Where a vacuum pump's drive shaft leaves the oil-filled housing, this part holds the shaft seal, 18 x 28 x 6 mm, on the shaft's axis. Taking the housing's hub face as datum, the aluminium hub has a 23 mm hole, bored 3.5 mm deep down to a narrower cast one, a flat face out to 34 mm diameter and three M4 threads in bosses on a 19.5 mm radius, 120° apart; castings round the hub leave a space 49 mm across, and the motor begins 31 mm behind the face. The lip, which lies 2.5 mm from the seal's oil side, must run on the 18 mm shaft 7 mm behind the face, with oil at 70 to 90 °C and up to 0.6 bar gauge in front and dry air behind, in 3,000 pumps a year.

The seal's seat and the spigot must share one axis, so the part is turned from bar. Aluminium 6061 expands like the aluminium housing, and the spigot keeps its 0.03 mm of play when the oil is hot.

The spigot is 3 mm long and fits the 23 mm hole. The seal presses into a 28 mm seat from the motor's side against a shoulder 4.5 mm behind the hub face, which puts the lip at 7 mm. Pressure tries to push the seal back out with 0.06 N/mm² x 361 mm² = 22 N, and the press fit holds that. Beyond the shoulder a 20 mm hole clears the shaft by 1 mm all round and lets oil reach the lip.

The O-ring must seal between the 23 mm hole and the 34 mm edge of the hub face, so its groove runs from 26.5 to 31.5 mm. At 1.55 mm deep it squeezes a 2 mm cord by about 23%. The flange is 48 mm across, which takes the three screws and still enters the 49 mm space.

The model, in OpenSCAD:

```openscad
// Seal sleeve. The origin lies on the shaft's axis, in the end toward the motor.
// z runs toward the oil; the housing's hub face lies at z = SLEEVE_T = 11.

$fn = 96;
eps = 0.01;

function polar(r, angle) = [r * cos(angle), r * sin(angle)];

CORD = 2;
GROOVE_W = 2.5;
GROOVE_DEEP = 1.55;
GAP = 0.03;
HUB_BORE = 23;
SLEEVE_SPIGOT = 3;
SEAL_D = 28;
SEAL_W = 6;
SLEEVE_D = 48;
SLEEVE_T = 11;
SLEEVE_RING = 27;
SLEEVE_SCREWS = [for (a = [90, 210, 330]) polar(19.5, a)];
SLEEVE_BORE = [
    [SEAL_D / 2 + 0.4, 0],
    [SEAL_D / 2, 1],
    [SEAL_D / 2, SEAL_W + 0.5],
    [10, SEAL_W + 0.5],
    [10, SLEEVE_T + SLEEVE_SPIGOT]
];

function SPIGOT(d, root, end) = [
    [(d - GAP) / 2 - 0.2, end],
    [(d - GAP) / 2, end + (root - end) / 5],
    [(d - GAP) / 2, root]
];

SLEEVE_OUT = concat(
    SPIGOT(HUB_BORE, SLEEVE_T, SLEEVE_T + SLEEVE_SPIGOT),
    [[SLEEVE_D / 2, SLEEVE_T]]
);

// A solid of revolution about z.
module turned(points) {
    rotate_extrude()
        polygon(points);
}

module ring_groove(bore) {
    translate([0, 0, -GROOVE_DEEP])
        rotate_extrude()
            translate([(bore + CORD - GROOVE_W) / 2, 0])
                square([GROOVE_W, GROOVE_DEEP + eps]);
}

module sleeve() {
    difference() {
        turned(concat(SLEEVE_BORE, SLEEVE_OUT, [[SLEEVE_D / 2, 0]]));

        translate([0, 0, SLEEVE_T])
            ring_groove(SLEEVE_RING);

        for (p = SLEEVE_SCREWS)
            translate([p[0], p[1], -0.5])
                cylinder(d = 4.5, h = SLEEVE_T + 0.5 + eps);
    }
}

sleeve();
```
